Six air hoses, each 4 mm thick, run from rear to front through the spill tub of a chemical bench. They need a support that keeps them off the wet floor.
- The tub is polypropylene. Its floor falls 1.5 degrees toward the rear, and spills must run off past the support.
- The hoses lie level in one bundle. Its underside is 47 mm above the floor at the middle of the run.
- Cable ties hold the bundle to the support at six places 120 mm apart, 300 mm to either side of the middle. Each tie must pass right round the support.
- Load: the hoses' weight and the light pull of tying them.
- Drips of HF and HCl fall on it, at 15 to 40 °C.
- One per bench, 20 benches a year.

Ties have to pass underneath and spills have to run past, so this is a rail on legs rather than a solid wall. Routed from 12 mm polypropylene sheet, rail and legs come out as one piece with no joints between them. PP stands up to the acid drips, and the feet can be welded to the tub.

The rail is 630 mm long, 15 mm beyond the outermost ties, and 12 mm high. Three legs, 30 mm wide, stand 240 mm apart, each midway between two ties, so that none blocks a tie.

The top is level while the floor falls, so the legs differ. From floor to top the support measures about 41 mm at the front leg, 47 mm at the middle and 53 mm at the rear, and the feet are cut to the 1.5 degree slope. At least 26 mm stays open under the rail. The corners between legs and rail have 6 mm radii, which a 12 mm cutter leaves.

The model, in FreeCAD:

```python
"""Hose bar, lying on its side: x runs to the rear, y up and z through the sheet. The origin is the middle of the rail's length and height, on the sheet's lower face.

The areas and the tub's floor are given as they stand in the bench: y from its front, z from the ground.
"""

import FreeCAD as App
import Part
from FreeCAD import Vector
import math


class Area:
    """A rectangle: (x, y) on a level piece, (x, z) on one that faces forward, (y, z) on one that faces sideways."""

    def __init__(self, u0, u1, v0, v1):
        self.w = u1 - u0
        self.h = v1 - v0
        self.u = (u0 + u1) / 2
        self.v = (v0 + v1) / 2


def row(middle, pitch, count):
    return [middle + pitch * (k - (count - 1) / 2) for k in range(count)]


DEPTH = 1140
SHEET = 12
THIN = 6
TUB_Z = 430
TUB_FALL = 1.5
HOSE_BAR = Area(365, 995, 462, 474)
HOSE_BAR_LEGS = [row(y, 30, 2) for y in row(680, 240, 3)]


def tub_floor(y):
    return TUB_Z - (y - DEPTH / 2) * math.tan(math.radians(TUB_FALL))


bar = Part.makeBox(HOSE_BAR.w, HOSE_BAR.h, SHEET, Vector(-HOSE_BAR.w / 2, -HOSE_BAR.h / 2, 0))

legs = []
for leg in HOSE_BAR_LEGS:
    points = [(y, tub_floor(y)) for y in leg] + [(y, HOSE_BAR.v) for y in leg[::-1]]
    corners = [Vector(y - HOSE_BAR.u, z - HOSE_BAR.v, 0) for y, z in points]
    outline = Part.makePolygon(corners + corners[:1])
    legs.append(Part.Face(outline).extrude(Vector(0, 0, SHEET)))

part = bar.multiFuse(legs).removeSplitter()

# Inner corners between the legs and the bar
inner = [e for e in part.Edges
         if abs(e.CenterOfMass.z - SHEET / 2) < 0.01
         and abs(e.CenterOfMass.y + HOSE_BAR.h / 2) < 0.01
         and abs(e.CenterOfMass.x) < HOSE_BAR.w / 2 - 1]
result = part.makeFillet(THIN, inner)
Part.show(result)
```
